Three links keep the legs of a hi-hat stand from spreading, which makes 60,000 a year.

Measured from the inner pivot, the outer pivot is 96.1 mm away. Both are 4 mm rivets, set with play so that the legs fold.

The inner end turns in a nylon fork: slot 3.3 mm wide, back wall 6.5 from the pivot, floor 6.2 below it. The link swings there from level to about 77° upwards, and the floor should stop it just below level. The outer end turns in a 3.4 mm gap between two leg halves.

The worst pull is 70 N, when the stand is set down on one leg. It is visible, and handled at every set-up.

Both slots call for a flat link of about 3 mm. At 3.04 plus chrome it turns freely in the 3.3 mm fork without rattling far.

A width of 12 with full round ends puts its edge 6 mm from the pivot. That clears the fork's back wall by 0.5 and its floor by 0.2, so the end can swing upright, yet the straight lower edge lands on the floor just below level.

Strength is no issue: beside a 4.2 mm hole, 7.8 × 3.04 = 24 mm² carries 70 N at 3 MPa. Plain mild steel S235 does.

With no bends, a progressive die pierces both holes and blanks the outline, holding the 96.1 mm pitch that sets how the legs stand. Tumbling takes off the burrs before chroming.

The part in CadQuery (millimetres):

```python
"""Brace. The origin is midway between the pivots, on the lower face; the inner pivot is the hole at -x."""

from math import cos, hypot, radians, sin
import cadquery as cq

SPLAY = 36
STRIP_W = 12
STRIP_T = 3.04
RIVET_HOLE = 4.2
KNEE_S = 157
LEG_R = 20
LEG_Z = 346
BRACE_R = 22
BRACE_Z = 186
KNEE_R, KNEE_Z = LEG_R + KNEE_S * sin(radians(SPLAY)), LEG_Z - KNEE_S * cos(radians(SPLAY))
BRACE_L = hypot(KNEE_R - BRACE_R, KNEE_Z - BRACE_Z)

brace = (
    cq.Workplane("XY")
    .slot2D(BRACE_L + STRIP_W, STRIP_W)
    .pushPoints([(-BRACE_L / 2, 0), (BRACE_L / 2, 0)])
    .circle(RIVET_HOLE / 2)
    .extrude(STRIP_T)
)

result = brace
```
